Lock bolt for a module that slides rearward into a shelf. x runs forward from the rear end of a notch in the module's cover, z up from the bottom of its front.

- Cover: z = 39.5 to 40.5, notch 2.2 wide. Shelf roof: z = 41.7 to 42.7, slot 3 wide, x = -0.5 to 5.5.
- Locked, the bolt passes through the roof and takes 100 N of forward pull on the module. Released, it clears the roof. A module pushed in while locked must snap home.
- Guide groove in the plastic front: 1.9 wide, x = 3 to 5.3.
- The handle's cam works at z = 5.35 (locked, reaching x = 12.6) and z = 2.55 (released).
- Coil spring, inside 3.6, axis at x = 0.3, standing on a ledge at z = 24: 10 N at 12.9 long, 14 N at 10.1.
- A steel flange, x = 2.2 to 3, has its top edge at z = 9 and can limit downward travel.
- 100,000 a year.

Everything the bolt meets lies in one plane, so it can be a flat blank: 1.5 mm DC01 steel, tumbled and blackened, with 0.3 mm corners.

A stem 2.05 mm wide slides in the groove. Its foot reaches under the cam to x = 13.05, and the cam's two heights give 2.8 mm of travel. The top stands at z = 41.4 when released, 0.3 mm under the roof, and at 44.2 when locked, 1.5 mm above the sheet.

The bolt's front edge is upright and holds; its rear edge is a 31° ramp that the roof presses down on the way in. Under a pull the roof pushes the bolt against the end of the cover's notch, so the load crosses only about 2 mm of height. Bearing on the roof is 100 / (1.5 × 1) = 67 MPa.

An arm behind the stem rests on the spring, and a finger 2.2 mm wide and 7 mm long keeps the coil in place. A small shoulder stops on the flange after 0.5 mm of overtravel.

The model, in FreeCAD:

```python
"""Catch. Its spring lifts the bolt into the roof of the bay; the roof's edge presses it down by its ramp, and the handle's cam by its foot.
Drawn released. The rear end of the cover's notch, the brief's x = 0, lies at x = 207 here; z is the same."""

import FreeCAD as App
import Part
from FreeCAD import Vector

LENGTH = 210
HEIGHT = 41.5
TOP, COVER_T = 40.5, 1
ROOF = TOP - COVER_T
PLATE_T = 0.8
FRONT = LENGTH - PLATE_T
PLAY = 0.1
LIP_Z = 9
SNAP_Z = (9.5, 24)
PIVOT_X = 214.5
PIVOT_Z = 7.6
HANDLE_T = 4.5
CATCH_T = 1.5
NOTCH_X = 207
LIFT = 2.8
RAMP_H = 2.7
CATCH_UNDER = 0.5
CATCH_R = 0.3
CAM_R = HANDLE_T / 2 + LIFT
SPRING_X = 207.3
SPRING_Z = (SNAP_Z[1], 34.1)
STEM_X, BOLT_X, BOLT_Z = (LENGTH + PLAY, PIVOT_X - HANDLE_T / 2 - PLAY), NOTCH_X + 0.2, HEIGHT - PLAY
SOLE_Z, ARM_Z, TOE_X = PIVOT_Z - CAM_R, ROOF - PLAY - LIFT, PIVOT_X + CAM_R + 0.5
CATCH = [(STEM_X[0], SOLE_Z - 2.2), (TOE_X, SOLE_Z - 2.2), (TOE_X, SOLE_Z), (STEM_X[1], SOLE_Z),  # the foot under the cam
         (STEM_X[1], BOLT_Z), (STEM_X[1] - 0.5, BOLT_Z), (BOLT_X, BOLT_Z - RAMP_H), (BOLT_X, ARM_Z),  # the bolt and its ramp
         (SPRING_X - 2.8, ARM_Z), (SPRING_X - 2.8, SPRING_Z[1]), (SPRING_X - 1.1, SPRING_Z[1]), (SPRING_X - 1.1, SPRING_Z[1] - 7),  # arm and finger for the spring
         (SPRING_X + 1.1, SPRING_Z[1] - 7), (SPRING_X + 1.1, SPRING_Z[1]), (STEM_X[0], SPRING_Z[1]),
         (STEM_X[0], 20), (FRONT, 19), (FRONT, LIP_Z + CATCH_UNDER), (STEM_X[0], LIP_Z + CATCH_UNDER)]  # the stop over the flange's lip


outline = Part.makePolygon([Vector(x, -CATCH_T / 2, z) for x, z in CATCH + CATCH[:1]])
catch = Part.Face(outline).extrude(Vector(0, CATCH_T, 0))
corners = [e for e in catch.Edges if abs(e.tangentAt(e.FirstParameter).y) > 0.99]
catch = catch.makeFillet(CATCH_R, corners)

result = catch
Part.show(result)
```
